This is the vessel of a stove-top coffee percolator, holding 1.2 litres below a basket whose floor hangs 113 mm above the stove, the datum for all heights. A channel-shaped ring, 98.7 mm inside and 109 mm outside with its top at 176.6 mm, must grip the mouth's edge; two lifting lugs are welded on at 139.5 mm, where the wall is 54.8 mm from the axis; a handle joins at 59 and 151 mm and brings in 80 N upward, 106 mm from the axis. Opposite the handle, a trough covers the wall from 71 to 151 mm, 21 mm wide at 90 mm and 35 mm at its top, and must receive coffee but no clumps of grounds. A loose 88 mm foot has to stay within 5 mm of the floor's centre, the base may be 155 mm across, flames reach the outside, and we need 50,000 a year.

The mouth and the lugs set the wall: 50.6 mm radius at the top and 54.8 mm at 139.5 mm give a 6.5 degree cone. Carried down, it makes a base 140 mm across, and 1.2 litres then stands about 94 mm deep, clear of the basket.

Flames and hot coffee call for enamelled steel. I spin DC01EK, the enamelling grade, from one disc, so the wall itself has no seam. The mandrel splits because the mouth is narrower than the base. The wall is 0.8 mm, to carry the handle.

- A plain flange of 53.4 mm radius gives the ring two flat faces to grip.
- A ring formed 3 mm up into the floor holds the foot within about 4 mm of centre.
- Fifteen 4 mm holes, in three columns from 80 to 128 mm high, feed the trough and stop clumps. They are drilled after forming, so they stay round.
- The heel has a 5 mm radius, and three shallow steps ring the lower wall.

CAD program (OpenSCAD, mm):

```openscad
// Body.

$fn = 128;
ARC_STEP = 10;  // degrees of bend per facet

BODY_T = 0.8;
BASE_R = 70;
HEEL_R = 5;
RIM_Z = 176;
NECK_R = 50.6;
TAPER = 6.5;
STEPS = 3;
STEP_Z = 20;
STEP_PITCH = 11;
STEP_H = 3;
STEP_OUT = 1.2;
STEP_R = 6;
// plain flange, which the band clamps by its faces and clears at its edge
FLANGE_R = 53.4;
FLANGE_BEND_R = 0.8;
// a ring in the bottom centres the pump's foot
WELL_R = 48;
RING_W = 10;
RING_H = 3.5;
RING_BEND_R = 2;
// holes behind the spout
STRAINER_D = 4;
STRAINER_PITCH = 8;
STRAINER_COLUMNS = [[0, 80, 7], [7, 100, 4], [-7, 100, 4]];  // angle, lowest hole, count; the side columns start at 1.3 litres

// The cone's outside radius at height z.
function wall_r(z) = NECK_R + (RIM_Z - z) * tan(TAPER);

STRAINER = [
    for (column = STRAINER_COLUMNS)
        for (k = [0 : column[2] - 1])
            [column[0], column[1] + k * STRAINER_PITCH]
];

function unit(v) = v / norm(v);

// Points of the bend at b, on the face that lies thickness to the line's left.
function bend(a, b, c, r, thickness) =
    let (
        u = unit(b - a),
        v = unit(c - b),
        turn = atan2(cross(u, v), u * v),
        centre = b + unit(v - u) * r / cos(turn / 2),
        face_r = r - sign(turn) * thickness,
        start = atan2(u[1], u[0]) - 90 * sign(turn),
        n = ceil(abs(turn) / ARC_STEP)
    )
    [for (i = [0 : n])
        let (angle = start + turn * i / n)
        centre + face_r * [cos(angle), sin(angle)]];

// The whole face that lies thickness to the line's left.
function face(line, radii, thickness = 0) = [
    line[0] + [0, thickness],
    for (i = [0 : len(radii) - 1])
        each bend(line[i], line[i + 1], line[i + 2], radii[i], thickness),
    line[len(line) - 1] + [0, thickness]
];

// A shell of sheet on that line of radius and height.
module round_shell(line, radii, thickness) {
    outside = face(line, radii);
    inside = face(line, radii, thickness);
    rotate_extrude()
        polygon(concat(outside, [for (i = [len(inside) - 1 : -1 : 0]) inside[i]]));
}

// The body's outside: bottom with its ring, steps, cone and flange; its corners and their bend radii.
LOW = RIM_Z - BODY_T;
BODY_LINE = [
    [0, 0],
    [WELL_R, 0],
    [WELL_R + RING_W / 2, RING_H],
    [WELL_R + RING_W, 0],
    [BASE_R, 0],
    for (k = [0 : STEPS - 1])
        let (z = STEP_Z + k * STEP_PITCH, r = wall_r(z + STEP_H))
        each [[r + STEP_OUT, z], [r, z + STEP_H]],
    [wall_r(LOW), LOW],
    [FLANGE_R, LOW]
];
BODY_RADII = [
    RING_BEND_R, RING_BEND_R, RING_BEND_R,
    HEEL_R,
    for (i = [1 : 2 * STEPS]) STEP_R,
    FLANGE_BEND_R
];

module body() {
    difference() {
        round_shell(BODY_LINE, BODY_RADII, BODY_T);
        for (hole = STRAINER)
            rotate([0, 0, hole[0]])
                translate([wall_r(hole[1]), 0, hole[1]])
                    rotate([0, 90, 0])
                        cylinder(d = STRAINER_D, h = STRAINER_D, center = true, $fn = 48);
    }
}

body();
```
